Eight cutters hang from a carousel that turns at up to 180° a second. Design the flat top of the guard round it. Datum: the carousel's axis, with the router's head on the −x side. The tools sweep a circle of 275 mm radius. The head takes tools at x = −250, and no part of it comes nearer than x = −115. The lid lies against the underside of a steel shelf, which has M6 threads at (−45, −90), (135, −90), (−45, 150) and (135, 150). A 90 mm shaft turns through the centre, and an M12 switch passes at (0, −85). A rolled band 125 mm high and 2 mm thick will be welded under the lid's curved rim; it weighs about 2 kg. One for each machine makes 30 a year.

The lid must cover the carousel from above where people can reach in and stay open where the head does. So the lid is a disc with one side cut off. A radius of 295 mm puts the inside of the band at 293, which leaves 18 mm round the tools. The arc spans 222°, and its straight edge lies at x = −106, about 10 mm clear of the head. Three of the eight pockets stay uncovered on that side, which is the price of a guard with no moving door.

I cut it by laser from 3 mm DC01, flat and easy to weld to the band. It reaches 205 mm past the front screws, and the band stiffens that rim.

The centre hole is 100 mm, the switch's hole 14 mm, and the four screw holes 6.6 mm.

The model, in CadQuery:

```python
"""Guard lid."""

import math
import cadquery as cq

CLEAR = {3: 3.4, 4: 4.5, 5: 5.5, 6: 6.6, 8: 9, 10: 11, 12: 13.5, 16: 17.5}  # ISO 273
SENSOR_D = 12
PLATFORM_HOLE = 100
GUARD_R = 295
GUARD_T = 3
GUARD_ANGLE = 222
GUARD_SCREWS = [(-45, -90), (135, -90), (-45, 150), (135, 150)]


def polar(radius, angle):
    return radius * math.cos(math.radians(angle)), radius * math.sin(math.radians(angle))


MAGAZINE_HOME = (0, -85)

tip = polar(GUARD_R, GUARD_ANGLE / 2)
lid = (
    cq.Workplane("XY")
    .moveTo(tip[0], -tip[1])
    .threePointArc((GUARD_R, 0), tip)
    .close()
    .extrude(-GUARD_T)
    .pushPoints([(0, 0)])
    .hole(PLATFORM_HOLE)
    .pushPoints([MAGAZINE_HOME])
    .hole(SENSOR_D + 2)
    .pushPoints(GUARD_SCREWS)
    .hole(CLEAR[6])
)

result = lid
```
